The rod joins the piston of a small air gripper to its crosshead. x = 0 is the front face of a 0.8 mm washer that the rod clamps against the piston; the crosshead's rear face is at x 23.3.

Both ends are M3. Piston, washer and crosshead each have a 3.1 mm pilot bore, 1.2 mm deep in the piston and the crosshead. The piston's thread ends 5.45 mm below its face, and the crosshead is 5 mm long and must not be overrun. The pieces must line up with the rod, and a spanner must be able to hold it while both ends are tightened to 0.3 N m.

With the piston home, a brass guide with a 4 mm bore and a rod seal covers x 11 to 20.5. The rod then moves 11 mm forward. Load: 90 N pushing, 80 N pulling. We build 1,000 a year.

A 3.97 mm shank runs in the 4 mm guide with 0.03 mm of play. Stainless 420 suits a rod that slides through a seal in air that may carry some moisture. The rod is turned, its flats are milled, and the running surfaces are ground last.

Threads do not centre well, so each end has a ground pilot of 3.09 mm before its M3 thread. The rear pilot is 1.8 mm long, to pass the washer and reach 1 mm into the piston. The front end is 4.8 mm long and stays inside the crosshead.

Tightening loads the rod more than the air does. At 0.3 N m an M3 thread pulls with roughly 500 N; over the 2.3 mm thread relief that is 120 MPa, against 19 MPa from 80 N of air.

The spanner flats, 3.5 mm across, lie at x 20.8 to 22.8. They are just outside the guide at home and only move away from it, so they never touch the seal.

CAD program (CadQuery, mm):

```python
"""Piston rod, drawn upright: z here is the brief's x, from the same zero."""

import cadquery as cq

LEAD = 0.3  # chamfer on the thread ends
RUN = 0.03  # play of a running fit
CLOSE = 0.01  # play of the ground pilots in their bores
WASHER_THICKNESS = 0.8
ROD, ROD_LENGTH, ROD_THREAD, ROD_TAIL, ROD_NOSE, ROD_EDGE = 4, 23.3, 3, 5.5, 4.8, 0.15
PILOT = 3.1
PILOT_LENGTH = 1
TAIL_PILOT = WASHER_THICKNESS + PILOT_LENGTH
ROD_FLATS, FLATS_WIDTH, FLATS_COLLAR = 3.5, 2, 0.5  # for a spanner; they never enter the guide
THREAD_RELIEF = (2.3, 0.7)  # diameter, width


def ring_groove(outer, inner, start, width):
    """A ring about z, to be cut away."""
    return (
        cq.Workplane("XY", origin=(0, 0, start))
        .circle(outer / 2)
        .circle(inner / 2)
        .extrude(width)
    )


thread = (
    cq.Workplane("XY", origin=(0, 0, -ROD_TAIL))
    .circle(ROD_THREAD / 2)
    .extrude(ROD_TAIL + ROD_LENGTH + ROD_NOSE)
    .edges("%CIRCLE")
    .chamfer(LEAD)
)
pilots = (
    cq.Workplane("XY", origin=(0, 0, -TAIL_PILOT))
    .circle((PILOT - CLOSE) / 2)
    .extrude(TAIL_PILOT + ROD_LENGTH + PILOT_LENGTH)
)
flats = (
    cq.Workplane("XY", origin=(0, 0, ROD_LENGTH - FLATS_COLLAR))
    .pushPoints([(s * (ROD_FLATS + ROD) / 2, 0) for s in (-1, 1)])
    .rect(ROD, ROD)
    .extrude(-FLATS_WIDTH)
)

rod = (
    cq.Workplane("XY")
    .circle((ROD - RUN) / 2)
    .extrude(ROD_LENGTH)
    .edges("%CIRCLE")
    .chamfer(ROD_EDGE)
    .union(thread)
    .union(pilots)
)
for start in (-TAIL_PILOT - THREAD_RELIEF[1], ROD_LENGTH + PILOT_LENGTH):
    rod = rod.cut(ring_groove(ROD, THREAD_RELIEF[0], start, THREAD_RELIEF[1]))

result = rod.cut(flats)
```
